- The hand-hold on a carrying strap of a 14.5 kg survey boat; one strap each side.
- The strap is polyester webbing, folded to 20 × 2 mm where it is held. Datum: the middle of the strap, midway between its two end screws, which are 260 mm apart.
- The webbing runs through the grip lengthwise and takes all the pull.
- Load: 71 N in a hand when two people carry, 142 N if one side takes everything.
- Wet, muddy or gloved hands; sun and river water.
- It must not slide along the webbing or come off.
- 300 a year.

Bare webbing 2 mm thick cuts into a hand at 142 N, so the grip spreads it over an oval of 26 × 18 mm. EPDM stands sun and water, and stays soft enough to hold when wet.

It is moulded directly on the webbing, which lies through the mould. The rubber locks to the weave, so nothing has to be threaded, glued or stopped from sliding. About 3 mm of rubber covers the webbing's edges and 8 mm its faces; under the grooves this falls to about 1.2 mm at the webbing's outer corners and 5.7 mm over its outer face.

The grip is about 139 mm long, enough for a gloved hand, and leaves free webbing towards both screws. It is curved to a 227 mm radius, as the strap bows when lifted. Nine grooves, just over 2 mm deep, cross the outer side of the curve to give a wet palm and fingertips hold. The fingers lift on the inner side, which is smooth; there only their hook and the soft rubber hold.

The part in CadQuery (millimetres):

```python
"""Grip. Rubber, moulded on the webbing; it curves about z, and its finger grooves face -y."""

import cadquery as cq

GRIP, GRIP_RADIUS, GRIP_ANGLE = (26, 18), 227, 35  # width and thickness; its curve
WEBBING_FOLDED = 20
WEBBING_T = 2

grip = (
    cq.Workplane("YZ")
    .ellipse(GRIP[1] / 2, GRIP[0] / 2)
    .rect(WEBBING_T, WEBBING_FOLDED)
    .revolve(GRIP_ANGLE, (GRIP_RADIUS, 0), (GRIP_RADIUS, 1))
    .rotate((0, GRIP_RADIUS, 0), (0, GRIP_RADIUS, 1), -GRIP_ANGLE / 2)
)

groove = cq.Solid.makeTorus(17.5, 2.8, cq.Vector(0, 0, 0), cq.Vector(0, 1, 0))
grooves = (
    cq.Workplane("XY", origin=(0, GRIP_RADIUS, 0))
    .polarArray(GRIP_RADIUS - 8, 259, 22, 9)
    .eachpoint(lambda loc: groove.moved(loc), True)
)

result = grip.cut(grooves)
```
